- After winding, this piece closes a stator slot and keeps the coils of two phases apart.
- Datum: motor axis, measured along the slot's centre line.
- The slot mouth is 3 mm wide. Insulating film on the tooth tips slopes from 1.5 mm off centre at 29.3 mm out to 3.5 mm off centre at 30.5 mm.
- Coils start 31 mm out, measured along their own teeth, 15° either side. The lane between them is 2.2 mm wide.
- The film at the slot bottom lies 45.8 mm out.
- The iron is 96.5 mm long, and the film stands out 1.5 mm at each end.
- It goes in from one end, past finished coils. Resin then fills what is left.
- 300 V bus between phases; winding up to 155 °C.
- 18,000 a year.

Closing the mouth and parting the coils are both jobs of constant section, so one T profile does both. PPSU is extruded to that section and sawn to length.

The head is 6.4 mm wide. Its sloped underside lies on the film over the tooth tips with 0.05 mm play, and its top stays the same distance below the coils. This closes the path from wire to tooth tip.

The stem is 1.6 mm thick in the 2.2 mm lane, so 0.3 mm remains each side for sliding past the coils and for resin. It reaches 45.5 mm from the axis, about 0.3 mm short of the film at the slot bottom, and so parts the coils over their full depth.

At 99.5 mm long it ends flush with the film, 1.5 mm beyond the iron at both ends.

CAD program (build123d, mm):

```python
"""Slot wedge. Its head lies on the liner's lips and closes the slot, and its stem parts the two phases in it."""

import math
from build123d import *

SHEET = 0.5  # with its varnish
TOOTHED_SHEETS = 193
ACTIVE_LEN = SHEET * TOOTHED_SHEETS
TEETH = 12
TOOTH_STEP = 360 / TEETH
TOOTH_W, TOOTH_NECK, TOOTH_ROOT = 8.6, 30.3, 44.5
SLOT_MOUTH = 3
SLOT_LIP = 29
LINER_T, LINER_OVER = 0.25, 1.5  # it stands out past the iron at both ends
LINER_LIP = 2.4
LINER_LEN = ACTIVE_LEN + 2 * LINER_OVER
COIL_FROM = 31
WEDGE_HEAD, WEDGE_STEM, WEDGE_PLAY, WEDGE_LEN = 6.4, 1.6, 0.05, LINER_LEN


def tan(degrees):
    return math.tan(math.radians(degrees))


def polar(radius, degrees):
    return radius * math.cos(math.radians(degrees)), radius * math.sin(math.radians(degrees))


def turn(point, degrees):
    return polar(math.hypot(*point), math.degrees(math.atan2(point[1], point[0])) + degrees)


def outline(points, plane=Plane.XY):
    """A face through corners (a, b); a third number rounds that corner."""
    with BuildSketch(plane) as sketch:
        with BuildLine():
            Polyline([p[:2] for p in points], close=True)
        make_face()
        for a, b, radius in (p for p in points if len(p) == 3):
            fillet(sketch.vertices().sort_by_distance((a, b, 0))[0], radius)
    return sketch.sketch


def in_slot(along, across):
    """A point beside the tooth below a slot, as the slot sees it."""
    return turn((along, across), -TOOTH_STEP / 2)


def both_sides(half):
    return [*half, *((p[0], -p[1], *p[2:]) for p in reversed(half) if abs(p[1]) > 1e-6)]


SLOT_END = TOOTH_ROOT / math.cos(math.radians(TOOTH_STEP / 2))
TIP_CORNER = Vector(in_slot(TOOTH_NECK, TOOTH_W / 2))
TIP_WAY = (Vector(SLOT_LIP, -SLOT_MOUTH / 2) - TIP_CORNER).normalized()  # along the back of a tooth's tip, toward the mouth


def on_tip(along, inset):
    """A point over the back of a tooth's tip, measured from the tooth's flank."""
    return tuple(TIP_CORNER + TIP_WAY * along + Vector(TIP_WAY.Y, -TIP_WAY.X) * inset)[:2]


WEDGE_EDGE = on_tip((-WEDGE_HEAD / 2 - on_tip(0, LINER_T + WEDGE_PLAY)[1]) / TIP_WAY.Y, LINER_T + WEDGE_PLAY)
WEDGE_TOP = [((COIL_FROM - WEDGE_PLAY) / math.cos(math.radians(TOOTH_STEP / 2)) - width / 2 * tan(TOOTH_STEP / 2), -width / 2) for width in (WEDGE_HEAD, WEDGE_STEM)]
WEDGE = both_sides([on_tip(LINER_LIP, LINER_T + WEDGE_PLAY), WEDGE_EDGE, *WEDGE_TOP, (SLOT_END - 0.6, -WEDGE_STEM / 2)])

with BuildPart() as wedge:
    extrude(outline(WEDGE), amount=WEDGE_LEN, dir=(0, 0, 1))

result = wedge.part
```
